Near its top and bottom edges a cabinet door has a sliding lock rod, and each rod needs a guide: two per cabinet, 4,000 a year.

Take y from the edge of the body's rim, toward the door's middle, and depth from the door's inner face. The rod is 10 mm wide and 3 thick, with its faces at depth 24 and 27. It slides 22 mm along y. Its last 13 mm are bent back by 20°; when withdrawn, this bend comes to y 15. The rod is threaded through the guide, bent end first, before both go on the door.

An M5 stud with a 6.5 mm flange stands on the door at y 39, on the rod's centre line.

With the door shut, the rim pushes the rod's end away from the door with 105 N, at y −3. The guide must hold the rod against this, and keep its inner part from tipping toward the door. Damp air, no lubrication.

The rim levers the rod about the guide, so it needs two supports, pushing opposite ways. A channel gives both from one strip: 3 mm galvanised sheet, laser cut and folded, 42 mm long and 15.6 wide, with a 7 mm hole for the stud.

The outer leg starts at y 18, just past the withdrawn bend, which keeps the overhang short. It has a closed slot, whose back at depth 27.1 holds the rod. The slot is 4.8 mm high, so the bent end can be tilted through. The inner leg is an open fork, and its root at depth 23.8 stops the rod from tipping toward the door. Both are 10.6 mm wide, for 0.3 mm of play on each side.

The legs are 39 mm apart, so the slot's back carries 105 × (39 + 22.5) / 39 = 166 N. Its web is 4 mm deep and spans 10.6 mm, which gives about 55 MPa.

The model, in FreeCAD:

```python
"""Rod guide. A channel on a door stud. The back of its slot takes the rim's force from the rod, and its forked leg keeps the rod from bowing.

Here y = 0 is the outer leg's outer face, 18 mm from the rim's edge, and y grows toward the rim.
z = 0 lies 1.5 mm outside the door's inner face, and depth runs toward -z: the brief's y is 18 - y, its depth -z - 1.5.
"""

import FreeCAD as App
import Part
from FreeCAD import Vector

T = 1.5
HEAVY = 3
STUD_HOLE = 7
FRONT = 24
WALL = 2.5
PLAY = 0.3
ROD_W = 10
LATCH_Z = -FRONT - T  # the rods bear here, behind the rim
GUIDE_SPAN = 42
GUIDE_SLOT = 4.8

back, legs = LATCH_Z - HEAVY - 0.1, (HEAVY / 2 - GUIDE_SPAN, -HEAVY / 2)
half = ROD_W / 2 + PLAY + WALL

profile = [
    (-GUIDE_SPAN, back),
    (-GUIDE_SPAN, -T),
    (0, -T),
    (0, back - 4),
    (-HEAVY, back - 4),
    (-HEAVY, -T - HEAVY),
    (HEAVY - GUIDE_SPAN, -T - HEAVY),
    (HEAVY - GUIDE_SPAN, back),
]
points = [Vector(-half, y, z) for y, z in profile]
guide = Part.Face(Part.makePolygon(points + points[:1])).extrude(Vector(2 * half, 0, 0))

# bends, inside and outside
for z, radius in ((-T - HEAVY, HEAVY), (-T, 2 * HEAVY)):
    edges = [
        e for e in guide.Edges
        if all(abs(v.Z - z) < 1e-6 for v in e.Vertexes)
        and abs(e.Vertexes[0].Y - e.Vertexes[-1].Y) < 1e-6
    ]
    guide = guide.makeFillet(radius, edges)

guide = guide.cut(
    Part.makeCylinder(STUD_HOLE / 2, HEAVY + 2, Vector(0, -GUIDE_SPAN / 2, -T - HEAVY - 1))
)

for leg, high in zip(legs, (HEAVY + PLAY, GUIDE_SLOT)):
    guide = guide.cut(
        Part.makeBox(
            ROD_W + 2 * PLAY, HEAVY, high,
            Vector(-ROD_W / 2 - PLAY, leg - HEAVY / 2, back),
        )
    )

result = guide
Part.show(result)
```
